This gear turns a robot's hollow upper arm with 1,320 Nm in service and 3,300 Nm at peak, in oil. It sits on a 156 mm seat with two opposite keys, 16 × 10 × 40 mm, half sunk in it, clamped over 48 mm between a bearing ring in front and a locknut behind, 195 mm across and 24 mm thick, whose contact face lies 5 mm behind the start of the seat; its pinion, 156 mm away, has 14 teeth of module 3 with a shift of +0.3, meshes with 0.03 mm of backlash, and covers the span from 14 mm behind the locknut's contact face to 30 mm ahead of it. At assembly the pinion's 16.25 mm wide bearing must slip in sideways between the teeth and a plane 45 mm ahead of that face. An 8 mm gauge pin, 114 mm from the axis and midway between the keys, enters from behind to set the zero. 600 are made a year.

The distance of 156 mm gives 2 × 156 / 3 − 14 = 90 teeth, shifted by −0.3. At peak they carry 3,300 / 0.135 = 24 kN, so they are 40 mm wide, in case-hardened 16MnCr5.

Those 40 mm don't fit in front of the locknut's face. The bearing needs its 16.25 mm, so the teeth must end 28 mm ahead; 17 mm then stay free. The rim therefore stands back 12 mm behind the face, round a 204 mm recess that clears the nut. The hub keeps its full 48 mm, so the nut can clamp it.

The blank is turned from a ring, broached, hobbed and case-hardened. That warps it by more than the 0.03 mm of backlash, so the teeth are then ground, and the bore too, to 155.91 mm. The wheel goes on hot. Even 10 MPa of shrink over the 41 mm in contact, at a friction of 0.12, would hold about 1.8 kNm, above the service torque; the two keys stand by for the peak. The gauge hole is 16 mm deep in the solid rim.

The model, in CadQuery:

```python
"""Axis 4 wheel."""

import math
import cadquery as cq


def polar(radius, angle):
    return radius * math.cos(math.radians(angle)), radius * math.sin(math.radians(angle))


class Gear:
    def __init__(self, module, teeth, wide, shift=0, thinned=0.06):
        self.module = module
        self.teeth = teeth
        self.wide = wide
        self.shift = shift
        self.thinned = thinned  # off each tooth, for backlash

    @property
    def tip(self):
        return self.module * (self.teeth / 2 + 1 + self.shift)


LEAD = 1  # lead-in chamfers
GAUGE = 8  # reamed hole for the gauge pin that sets the zero
WHEEL_4 = Gear(3, 90, 40, -0.3, 0.015)
WHEEL_4_SEAT, WHEEL_4_HUB = 156, 48
WHEEL_4_DISH, WHEEL_4_RECESS = 12, 204  # the rim stands back round the locknut, so that the pinion's bearing passes in front of the teeth
WHEEL_4_BORE = WHEEL_4_SEAT - 0.09
GAUGE_4 = 114  # the gauge pin enters the wheel at this radius
TUBE_KEY = (16, 10, 40)


def drill(x, y, z, d, deep, point=140):
    """A hole upward from a point that ends in the drill's point."""
    return (
        cq.Workplane("XZ", origin=(x, y, z))
        .polyline([(0, 0), (d / 2, 0), (d / 2, deep), (0, deep + d / 2 / math.tan(math.radians(point / 2)))])
        .close()
        .revolve(360, (0, 0, 0), (0, 1, 0))
    )


def teeth(gear, z):
    """Involute teeth, 20 degrees, from z upward, with a tooth on X."""
    pitch, angle = gear.module * gear.teeth / 2, math.radians(20)
    base, root = pitch * math.cos(angle), gear.tip - 2.25 * gear.module
    thick = gear.module * (math.pi / 2 + 2 * gear.shift * math.tan(angle)) - gear.thinned

    def half(r):
        lean = math.acos(min(base / r, 1))
        return math.degrees(thick / 2 / pitch + math.tan(angle) - angle - math.tan(lean) + lean)

    radii = [root + (gear.tip - root) * f for f in (0, 0.12, 0.35, 0.65, 1)]
    outline = cq.Workplane("XY", origin=(0, 0, z))
    for k in range(gear.teeth):
        at = 360 * k / gear.teeth
        rise, fall = ([polar(r, at + s * half(r)) for r in radii] for s in (-1, 1))
        outline = outline.lineTo(*rise[0]) if k else outline.moveTo(*rise[0])
        outline = (
            outline.spline(rise[1:], includeCurrent=True)
            .lineTo(*fall[-1])
            .spline(fall[-2::-1], includeCurrent=True)
        )
    return outline.close().extrude(gear.wide)


# From the hub's rear face, where the locknut bears, with Z forward.
rear, front = -WHEEL_4_DISH, WHEEL_4.wide - WHEEL_4_DISH

wheel = teeth(WHEEL_4, rear)
wheel = wheel.cut(cq.Workplane("XY", origin=(0, 0, rear)).circle(WHEEL_4_RECESS / 2).extrude(WHEEL_4_DISH))
wheel = wheel.faces("<Z").edges("%CIRCLE").chamfer(LEAD)

wheel = wheel.union(cq.Workplane("XY", origin=(0, 0, front)).circle(90).extrude(WHEEL_4_HUB - front))
wheel = wheel.cut(cq.Workplane("XY").circle(WHEEL_4_BORE / 2).extrude(WHEEL_4_HUB))
wheel = wheel.edges("%CIRCLE").edges(cq.selectors.RadiusNthSelector(0)).chamfer(LEAD)

# Two opposite keyways in the bore, on X
keyways = cq.Workplane("XY").box(
    WHEEL_4_SEAT + 2 * (TUBE_KEY[1] / 2 + 0.3), TUBE_KEY[0], WHEEL_4_HUB, centered=(True, True, False)
)
wheel = wheel.cut(keyways)

result = wheel.cut(drill(0, GAUGE_4, rear, GAUGE, 16))
```
